- Closes the left side of a robot's upper arm over a belt drive. It is visible, and comes off to tension the belt.
- Datum: shoulder axis and the arm's mid-plane; z up the arm, x to the front, y outward.
- It seats on the casting's side face at y = 71 mm. That face starts at a step at z = 134 mm and ends in a round head about the elbow axis at z = 305 mm, about 126 mm wide there. The cover continues the casting's outside.
- M3 threads at (x, z) = (60, 305), (-60, 305), (33, 163), (-53, 163).
- Screw heads on the pulleys reach y = 78 mm at (0, 305) and (-25, 158).
- The shoulder's ear passes outside: stay within y = 83 mm at z = 150 and 98 mm at z = 215.
- Indoor laboratory, IP40, wiped by hand. 1,500 a year.

A curved, visible shell with no load, 1,500 times a year, justifies a mould. ABS takes the shape and the wiping.

The wall is 2.4 mm throughout. The shell swells to 94 mm from the mid-plane near the elbow and narrows toward the shoulder, where the ear passes. Over the lower pulley's screw it still leaves about 2 mm inside.

The lower end is closed by a wall of its own and stands 0.4 mm off the casting's step. It has 1.5° of draft, so the piece leaves the mould in one direction, straight off its seam.

The four screws are sunk in tapered bosses. Each head sits on a 3 mm floor just above the seam, so the clamping force goes straight into the casting and does not bend the shell. The bosses end inside the outer wall, and the wells widen outward by 1° a side for the mould's pins.

The two upper screws lie at x = ±57 mm, 3 mm further in than the casting's threads. At their heads' floor the shell's outside is 62.5 mm from the elbow axis. Wells at ±60 mm would reach 60 + 3.1 = 63.1 mm, so they would break out through the round side, and the heads would stand about 1 mm out of it. At ±57 mm the wells reach 60.1 mm, which leaves about 1.4 mm of wall beside the tops of the heads.

The casting's designer is asked to move the two upper threads, with their bosses, in from x = ±60 mm to ±57 mm. This must be settled before the mould is made. The cover fits only a casting with that change.

The model, in build123d:

```python
"""Left arm cover."""

import math
from functools import cache
from typing import NamedTuple
from build123d import *

SHOULDER_HEIGHT, SHOULDER_OFFSET = 345, 27
ARM_LENGTH = 305
FOREARM_LENGTH = 300
DRAFT = 1.5
LEAD_IN = 0.5
COVER_WALL = 2.4
COVER_GAP = 0.4
CLEAR = {2: 2.4, 2.5: 2.9, 3: 3.4, 4: 4.5, 5: 5.5, 6: 6.6, 10: 12}
HEAD = {2: 3.8, 2.5: 4.5, 3: 5.5, 4: 7, 5: 8.5, 6: 10, 10: 16}  # ISO 4762; the head is as high as the thread is thick
LEFT = (0, 1, 0)
RIGHT = (0, -1, 0)
FRONT = (1, 0, 0)


class Support(NamedTuple):
    """A thin section bearing in a link, on a flanged hub in the cheek opposite the reducer."""
    bore: float
    od: float
    width: float
    grams: int
    step: float  # hub: length of its shoulder and of its pilot, flange diameter and thickness, cable bore, bolt circle, thread
    pilot: float
    flange: float
    thick: float
    way: float
    pcd: float
    thread: float
    play: float = 0.03  # of the pilot in its seat
    mouth: float = LEAD_IN  # chamfer at both ends of the cable bore


def face(way, x=0, y=0, z=0, turn=0):
    """A place on a face that looks along way."""
    return Plane((x, y, z), LEFT if way[0] else FRONT, way).location * Rot(0, 0, turn)


def lifted(places, height):
    return [place * Pos(0, 0, height) for place in places]


def polar(radius, angle):
    return radius * math.cos(math.radians(angle)), radius * math.sin(math.radians(angle))


J2_SUPPORT = Support(100, 116, 8, 116, 2, 11, 134, 5, 90, 126, 4, play=0.1, mouth=2)
ELLIPSE_POLES = [(1, 0.3314), (0.8657, 0.6314)]  # inner poles of a quarter ellipse, as a Bezier curve
SHOULDER_ROWS = [(172, -98, 98, 98, 0, 0), (226, -98, 97, 98, 0, 0), (238, -96, 91, 98, 0.02, 0), (250, -92, 79, 99, 0.1, 1), (266, -88, 76, 101, 0.23, 5), (292, -78, 86, 106, 0.44, 12), (320, -63, 97, 110, 0.59, 18), (SHOULDER_HEIGHT, -52, 106, 111, 0.64, 21)]
ARM_ROWS = [(0, -76, 76, 59, 0.95, 0), (40, -70, 69, 59, 0.93, 0), (82, -61, 58, 59, 0.85, 0), (115, -60, 53, 66, 0.77, 0), (150, -64, 50, 81, 0.7, 0), (190, -69, 50, 91, 0.69, 0), (240, -71, 57, 94, 0.7, 0), (ARM_LENGTH, -68, 68, 93, 0.7, 0)]
SCOOP_ROWS = [(18, 76, 176, 42, 0.25, 0), (62, 51, 151, 45, 0.28, 0), (90, 32.5, 132.5, 51, 0.28, 0), (127, 14.5, 114.5, 59, 0.25, 0), (170, 9.5, 109.5, 56.5, 0.62, 0), (220, -13, 87, 54, 0.78, 0)]  # a hollow in the arm's front for the folded forearm; this cover does not use it
ELBOW_ROWS = [(0, -67, 67, 51, 0.93, 0), (45, -71, 50, 51, 0.88, 0), (97, -67, 42, 51, 0.83, 0), (182, -60, 40, 51, 0.8, 0)]
FOREARM_ROWS = [(-126, -50, 50, 51, 0.8, 0), (-60, -49, 49, 51, 0.72, 0), (0, -47.5, 47.5, 51, 0.65, 0)]
SKINS = {"shoulder": (SHOULDER_ROWS, (False, True), 7), "arm": (ARM_ROWS, (True, True), 12), "scoop": (SCOOP_ROWS, (False, False), 12), "elbow": (ELBOW_ROWS, (True, False), 8), "forearm": (FOREARM_ROWS, (False, True), 20)}  # rows, ends that are barrels, step
PILLAR_2 = (3, 5.5, 10, 6)
EAR_SEAM = 86
EAR_COVER_FROM = {1: 307, -1: 272}  # lower edges of the shoulder's left and right covers, which are other pieces
EAR_SCREW_R = 58
HUB_SCREW_R = 53
EAR_SCREW_ANGLES = (-10, 90, 190)
J2_HUB_Y = -71


def on_j2(way, y):
    return face(way, SHOULDER_OFFSET, y, SHOULDER_HEIGHT)


J2_HUB_AT = on_j2(RIGHT, J2_HUB_Y)
EAR_SPOTS = [(SHOULDER_OFFSET + x, SHOULDER_HEIGHT + z) for x, z in (polar(EAR_SCREW_R, a) for a in EAR_SCREW_ANGLES)]
HUB_PILLARS = [J2_HUB_AT * Pos(*polar(HUB_SCREW_R, a), J2_SUPPORT.thick) for a in EAR_SCREW_ANGLES]
EAR_SCREWS = {1: [face(LEFT, x, EAR_SEAM, z) for x, z in EAR_SPOTS], -1: lifted(HUB_PILLARS, PILLAR_2[2])}
ARM_SEAM = 71
ARM_COVER_FROM = 134
ARM_SPOTS = [(57, ARM_LENGTH), (-57, ARM_LENGTH), (33, 163), (-53, 163)]  # the upper two lie far enough in for their wells to stay inside the round head
ARM_SCREWS = {side: [face((0, side, 0), x, side * ARM_SEAM, z) for x, z in ARM_SPOTS] for side in (1, -1)}
J4_SEAM = 177
J4_GAP = 1
FOREARM_BACK = J4_SEAM + J4_GAP - FOREARM_LENGTH
FOREARM_SEAM = 33
FOREARM_SPOTS = [(x * 42, -114) for x in (-1, 1)] + [polar(39.5, 90 + a * 38) for a in (-1, 1)]
FOREARM_SCREWS = {side: [face((0, side, 0), x, side * FOREARM_SEAM, z) for x, z in FOREARM_SPOTS] for side in (1, -1)}


def row_at(rows, z, barrels):
    """A row's values at z, on curves that pass through the rows without overshoot, and run level into a barrel."""
    steps = [b[0] - a[0] for a, b in zip(rows, rows[1:])]
    rates = [[(v - u) / h for u, v in zip(a[1:], b[1:])] for a, b, h in zip(rows, rows[1:], steps)]
    inner = [[2 * p * q / (p + q) if p * q > 0 else 0 for p, q in zip(a, b)] for a, b in zip(rates, rates[1:])]
    lean = math.tan(math.radians(rows[-1][5]))
    slopes = [[0] * 5 if barrels[0] else rates[0], *inner, [lean, lean, 0, 0, 0] if barrels[1] else rates[-1]]
    k = max(i for i, row in enumerate(rows[:-1]) if i == 0 or row[0] <= z)
    t, h = (z - rows[k][0]) / steps[k], steps[k]
    return [(1 + 2 * t) * (1 - t) ** 2 * a + t * (1 - t) ** 2 * h * p + t * t * (3 - 2 * t) * b + t * t * (t - 1) * h * q for a, b, p, q in zip(rows[k][1:], rows[k + 1][1:], slopes[k], slopes[k + 1])]


def section(z, back, front, half, full, tilt):
    """Four quarters between an ellipse and a rectangle. Full sections lean in from the parting at Y = 0 by the draft."""
    a, lean = (front - back) / 2, half * math.tan(math.radians(DRAFT)) * min(1, 4 * full)
    poles = [(u + full * (1 - u), v + full * (1 - v)) for u, v in ELLIPSE_POLES]
    poles = [(1, 0), *poles, *[(v, u) for u, v in poles[::-1]], (0, 1)]
    at = Pos((back + front) / 2, 0, z) * Rot(0, tilt, 0)
    return [Edge.make_bezier(*[(at * Pos(x * u * (a - lean * v), y * v * half)).position for u, v in poles[:: x * y]]) for x, y in ((1, 1), (-1, 1), (-1, -1), (1, -1))]


@cache
def skin(link, wall=0):
    """A link's outside, lofted through its rows and turned round its joint axes; with wall, the room inside."""
    rows, barrels, step = SKINS[link]
    count, sections = round((rows[-1][0] - rows[0][0]) / step), []
    for k in range(count + 1):
        z = rows[0][0] + (rows[-1][0] - rows[0][0]) * k / count
        row, below, above = (row_at(rows, z + dz, barrels) for dz in (0, -0.5, 0.5))
        thick = [wall if k in (0, count) else wall * math.hypot(1, b - a) for a, b in zip(below, above)]
        sections.append(section(z, row[0] + thick[0], row[1] - thick[1], row[2] - thick[2], *row[3:]))
    faces = list(Shell.make_loft([Wire(edges) for edges in sections]).faces())
    for edges, way, barrel in zip((sections[0], sections[-1]), (LEFT, RIGHT), barrels):
        faces += [Face.revolve(edge, 180, Axis(edges[0] @ 1, way)) for edge in (edges[3], edges[0])] if barrel else [Face(Wire(edges))]
    return Solid(Shell(faces))


def turned(outline):
    """An outline of radii and heights, turned about Z."""
    return Solid.revolve(Face(Wire.make_polygon([(r, 0, z) for r, z in outline])), 360, Axis.Z)


class Cover(NamedTuple):
    """A moulded piece of a link's skin, outside a seam."""
    link: str
    side: int
    seam: float
    start: float
    closed: bool  # a wall closes its lower end
    screws: list
    thread: float


COVER_FLOOR = 3  # under a screw's head
COVERS = {}
for side, name in ((1, "Left"), (-1, "Right")):
    COVERS[f"{name} shoulder cover"] = Cover("shoulder", side, EAR_SEAM, EAR_COVER_FROM[side] + COVER_GAP, False, EAR_SCREWS[side], 3)
    COVERS[f"{name} arm cover"] = Cover("arm", side, ARM_SEAM, ARM_COVER_FROM + COVER_GAP, True, ARM_SCREWS[side], 3)
    COVERS[f"{name} forearm cover"] = Cover("forearm", side, FOREARM_SEAM, FOREARM_BACK, True, FOREARM_SCREWS[side], 2.5)


def cover_zone(cover, inset=0, below=0):
    """All that lies outside the seam, with draft on the cover's lower end."""
    start, rise = cover.start + inset, math.tan(math.radians(DRAFT))
    outline = [(cover.seam - below, start - below * rise), (cover.seam + 40, start + 40 * rise), (cover.seam + 40, start + 260), (cover.seam - below, start + 260)]
    return Solid.extrude(Face(Wire.make_polygon([(-140, cover.side * y, z) for y, z in outline])), (280, 0, 0))


def cover_bosses(cover):
    """Tapered screw bosses, which end inside the wall. Those near the lower end run into it."""
    r, rise = HEAD[cover.thread] / 2 + 1.9, 35 * math.tan(math.radians(1))
    bosses = [turned([(0, 0), (r, 0), (r + rise, 35), (0, 35)]).moved(place) for place in cover.screws]
    for x, y, z in (place.position for place in cover.screws if place.position.Z < cover.start + 3 * r):
        web = [(x + u * (r - 0.5 + v * rise), y + v * cover.side * 35, z) for u, v in ((-1, 0), (1, 0), (1, 1), (-1, 1))]
        bosses.append(Solid.extrude(Face(Wire.make_polygon(web)), (0, 0, cover.start + COVER_WALL / 2 - z)))
    return [boss & skin(cover.link, COVER_WALL / 2) for boss in bosses]


def cover_wells(cover):
    """Counterbores and holes of the screws."""
    hole, well, rise = CLEAR[cover.thread] / 2, HEAD[cover.thread] / 2 + 0.35, 35 * math.tan(math.radians(1))
    return [turned([(0, 0), (hole, 0), (hole + 0.05, COVER_FLOOR), (well, COVER_FLOOR), (well + rise, COVER_FLOOR + 35), (0, COVER_FLOOR + 35)]).moved(place) for place in cover.screws]


def cover_room(cover, below=1):
    return skin(cover.link, COVER_WALL) & cover_zone(cover, COVER_WALL if cover.closed else -1, below)


cover = COVERS["Left arm cover"]

with BuildPart() as shell:
    add(skin(cover.link))
    add(cover_zone(cover), mode=Mode.INTERSECT)
    add(cover_room(cover), mode=Mode.SUBTRACT)
    add(cover_bosses(cover))
    add(cover_wells(cover), mode=Mode.SUBTRACT)

result = shell.part
```
